A small pivot pin holds each end of the connecting rods in a flapping toy: four to a toy, 800,000 a year.

The rod's eye is 1.2 mm thick with a 1.48 mm bore, and must turn freely with 0.3 mm of end play. Behind it is a plastic boss, 2.5 mm across, with a 0.99 mm bore that is open at the back, at least 2.65 mm deep and chamfered 0.1 mm at its mouth.

Requirements:
- stay fixed in the boss and keep the rod on, without glue or a separate clip;
- set the end play by itself, however hard the fitter presses;
- carry 7 N from the rod, reversing 20 times a second, and 20 N for an instant if a wing is held at mid stroke;
- resist wear and rust under a little grease.

At 800,000 a year, a pin headed from wire is quick to make, with hardly any waste. Stainless steel 420 can be headed soft and hardened afterwards, which gives the journal its wear resistance.

The pin has two diameters. The journal is 1.4 mm thick and 1.5 mm long, so the 1.2 mm eye keeps its 0.3 mm if the shoulder stops on the boss's face. The tip is 1.0 mm thick and 3 mm long, and is knurled to bite in the boss. The chamfer of the bore leaves the shoulder a seat only 0.1 mm wide, or 0.43 mm²; plastic that yields at 65 MPa starts to give there at 28 N. So the shoulder alone can't set the end play however hard the fitter presses: a hard push would sink it and could pinch the eye. The press therefore has a fixed stop 2.0 mm above the boss's face, where the top of the head belongs, and the stop takes the rest of the push. As the eye hides that face, the stop's height is set from an anvil under the boss's back, for each length of boss. The anvil is hollow, because the tip comes 0.35 mm out of the shortest bore.

The head is 2.1 mm across and overlaps the eye's bore by 0.3 mm all round. The tip is tapered to find the hole.

The weakest section is the tip at the shoulder. With the rod against the head, 20 N acts 0.9 mm away: 18 N mm on 0.098 mm³, or 183 MPa.

The part in FreeCAD (millimetres):

```python
"""Rod pin."""

import FreeCAD as App
import Part
from FreeCAD import Vector

LEAD_IN = 0.3
PIN_PLAY = 0.3  # each pin's journal is so much longer than what it holds, which may scatter, and swell if it is nylon
PIN_HEAD_LAP, PIN_HEAD_T = 0.35, 0.5
ROD_T = 1.2
ROD_PIN = (1.4, ROD_T + PIN_PLAY, 1, 3)  # pressed to a fixed stop, which leaves the head's top 2.0 above the boss


def pin_profile(journal_d, journal_l, tip_d, tip_l):
    """Radius and height round a headed pin with a shoulder; the head bears on z = 0."""
    r, tip, head, end = journal_d / 2, tip_d / 2, journal_d / 2 + PIN_HEAD_LAP, -journal_l - tip_l
    return [(0, end), (tip - LEAD_IN / 2, end), (tip, end + LEAD_IN), (tip, -journal_l), (r, -journal_l), (r, 0),
            (head, 0), (head, PIN_HEAD_T - 0.2), (head - 0.2, PIN_HEAD_T), (0, PIN_HEAD_T)]


sizes = ROD_PIN

points = [Vector(r, 0, z) for r, z in pin_profile(*sizes)]
profile = Part.Face(Part.makePolygon(points + points[:1]))

result = profile.revolve(Vector(0, 0, 0), Vector(0, 0, 1), 360)
Part.show(result)
```
